Background: a drone's rotor arm folds on this pin for transport, by hand, a few times a day.

Requirements:
- The fork's two lugs measure 72 mm over their outsides and 55.2 between, with 10 mm H7 holes.
- The arm between them measures 55.0 over its bush flanges. Its two plain bushes, 10 bore and 6 long, have their middles 47 apart.
- At full thrust the arm puts a couple of 137 N m on the pin through the bushes.
- The arm must still turn freely after the pin is secured.
- Fitted and removed with ordinary spanners, with an M8 washer and lock nut, 10.8 high together.
- Wet fertiliser; no grease.
- 8,000 a year.

With the lugs' middles 63.6 mm apart, the couple puts 2.15 kN on each. Acting 8.3 mm from the bush's middle, that bends the pin with 17.8 N m, or 183 MPa at 10 mm diameter. Stainless 304 yields at 205 even when soft, so the bushes' size is just enough, and the steel needs no coating that could wear off.

The shank is ground to 9.97 to run in dry bushes. It is 72.2 long, 0.2 more than the lugs: the washer stops on the shoulder, 0.2 clear of the lugs, and the arm keeps its side play, which is also 0.2. With a shank 0.2 shorter than the lugs, the nut could draw them in by that much before its washer met the shoulder. The arm would then have no play left, and any error in the sizes would pinch it. The nut may be tightened by only 2 N m beyond its own drag. That presses the washer down with about 1.25 kN, and inside the chamfer the shoulder offers it just 7.8 mm², which makes 160 MPa. An ordinary spanner doesn't measure 2 N m, so the nut is turned only until a finger can no longer turn the washer; being a lock nut, it stays there.

An M8 thread, 13 long, takes washer and nut. The 18 mm head has two flats, 16 apart, for a spanner. Head, shank and thread step down in one direction, which suits cold heading and thread rolling and wastes little steel.

The model, in CadQuery:

```python
"""Hinge pin."""

import cadquery as cq

LUG_TOP = 36
PIN_D, PIN_PLAY, PIN_HEAD_D, PIN_HEAD_H, PIN_FLATS, PIN_THREAD, PIN_THREAD_L = 10, 0.03, 18, 4.5, 16, 8, 13
PIN_L = 2 * LUG_TOP + 0.2  # the washer stops on the shoulder, clear of the lugs

r, thread, end = (PIN_D - PIN_PLAY) / 2, PIN_THREAD / 2, -PIN_L - PIN_THREAD_L

part = (
    cq.Workplane("XZ")
    .polyline([
        (0, PIN_HEAD_H), (PIN_HEAD_D / 2, PIN_HEAD_H), (PIN_HEAD_D / 2, 0), (r, 0), (r, 0.5 - PIN_L), (r - 0.5, -PIN_L), (thread, -PIN_L),
        (thread, end + 0.7), (thread - 0.7, end), (0, end),
    ])
    .close()
    .revolve(360, (0, 0), (0, 1))
    .intersect(cq.Workplane("XY").box(2 * PIN_HEAD_D, PIN_FLATS, 4 * PIN_L))
)

result = part
```
